Behind a mobile robot's nose, a lidar and a depth camera need one common mount, with two cable saddles on its back.

Datum: wheel axle (distances ahead of it), centre line, floor.

- Chassis pads at height 42, M5 threads at 337 ahead, 51 to each side; screwed from above
- Lidar: 44 mm square, 150 g, underside at height 94, centred 332 ahead; M4 screws from above at 336 ahead, 27 to each side
- Camera: 80 wide, 26 high, 44 deep, 130 g, looking forward. Its back stands 323.9 ahead, its middle at height 64; M4 threads in its back, 28 to each side
- Cable saddles: M5 screws from behind, 50 to each side, height 74
- The cover's wall stands about 378 ahead
- Shocks of 10 g at floor joints
- 300 robots a year, one in each

Three levels are needed: a foot at 42, an upright behind the camera and a shelf at 94. One sheet with two bends gives all three, open to the front. The camera sits inside the C with 7 mm below it and 15 above.

The sheet is 1.9 mm S355, laser-cut and zinc-plated. In a 10 g shock both units weigh 0.28 × 98 = 27 N. Even at 50 mm from the lower bend, that puts only 19 MPa into the upright, which is 120 mm wide.

The shelf is cut back to 70 mm. It still carries the lidar's screws, and it leaves the foot's screws, 51 mm out, open to a key from above.

The lidar and the saddles are screwed on from one side, so their holes take self-clinching nuts: 5.4 mm for M4 and 6.4 for M5. The camera has its own threads and gets 4.5 mm clearance holes.

The model, in build123d:

```python
"""Front bracket. Carries the front lidar and the depth camera."""

from build123d import *

FRONT_LIDAR_X = -332
REAR_LIDAR_X = 344
LIDAR_FOOT = 94
BEZEL_Z = 64
PAD = 42
SHEET_T = 1.9
BEND_R = 2.5
CLINCH = {4: (5.4, 7.9), 5: (6.4, 8.7)}  # self-clinching nuts: shank and body
FRONT_BRACKET_X, FRONT_BRACKET_SCREWS = -322, [(-337, -51), (-337, 51)]
LIDAR_EARS = (4, 27)
DEPTH_CAMERA_SCREW_Y = 28
NOSE_SADDLES = [(-50, 74), (50, 74)]
CLEARANCE_HOLE = {3: 3.4, 4: 4.5, 5: 5.5, 6: 6.6, 8: 9}
UP, DOWN = (0, 0, 1), (0, 0, -1)


def both(points):
    """Each point, and its image on the other side of the robot."""
    return [(p[0], side * p[1], *p[2:]) for p in points for side in (-1, 1)]


def block(x0, x1, y0, y1, z0, z1, mode=Mode.ADD):
    with Locations(((x0 + x1) / 2, (y0 + y1) / 2, (z0 + z1) / 2)):
        Box(abs(x1 - x0), abs(y1 - y0), abs(z1 - z0), mode=mode)


def turned(profile, places=((0, 0, 0),), along=UP, mode=Mode.ADD):
    """Revolves the profile [(diameter, height), ...] about the way along, at each place."""
    with BuildPart() as body:
        with BuildSketch(Plane.XZ):
            Polygon(*[(d / 2, h) for d, h in profile], align=None)
        revolve(axis=Axis.Z)
    add([Plane(place, z_dir=along) * body.part for place in places], mode=mode)


def rod(d, length, places=((0, 0, 0),), along=UP, mode=Mode.ADD):
    turned([(0, 0), (d, 0), (d, length), (0, length)], places, along, mode)


def drilled(d, depth, places, along=DOWN):
    rod(d, depth, places, along, Mode.SUBTRACT)


def at_height(points, z):
    return [(p[0], p[1], z) for p in points]


def folded(line, thickness=SHEET_T, radius=BEND_R):
    """The section of a bent sheet whose middle follows the points."""
    with BuildSketch() as section:
        with BuildLine():
            FilletPolyline(*line, radius=radius + thickness / 2)
        trace(line_width=thickness)
    return section.sketch


HALF_T = SHEET_T / 2
LIDAR_SCREWS = both([(FRONT_LIDAR_X - LIDAR_EARS[0], LIDAR_EARS[1]), (REAR_LIDAR_X + LIDAR_EARS[0], LIDAR_EARS[1])])
FRONT_BRACKET_LINE = [(FRONT_BRACKET_X - 24, PAD + HALF_T), (FRONT_BRACKET_X - HALF_T, PAD + HALF_T), (FRONT_BRACKET_X - HALF_T, LIDAR_FOOT - HALF_T), (FRONT_BRACKET_X - 34, LIDAR_FOOT - HALF_T)]

back, nose = FRONT_BRACKET_X + 1, FRONT_BRACKET_X - 40
with BuildPart() as bracket:
    extrude(Plane.XZ * folded(FRONT_BRACKET_LINE), 60, both=True)
    for side in (-1, 1):
        block(nose, back, side * 35, side * 60, LIDAR_FOOT - 7, LIDAR_FOOT, Mode.SUBTRACT)
    drilled(CLEARANCE_HOLE[5], SHEET_T, at_height(FRONT_BRACKET_SCREWS, PAD), UP)
    drilled(CLINCH[4][0], SHEET_T, at_height(LIDAR_SCREWS[:2], LIDAR_FOOT))
    drilled(CLEARANCE_HOLE[4], SHEET_T, both([(FRONT_BRACKET_X, DEPTH_CAMERA_SCREW_Y, BEZEL_Z)]), (-1, 0, 0))
    drilled(CLINCH[5][0], SHEET_T, [(FRONT_BRACKET_X, y, z) for y, z in NOSE_SADDLES], (-1, 0, 0))

result = bracket.part
```
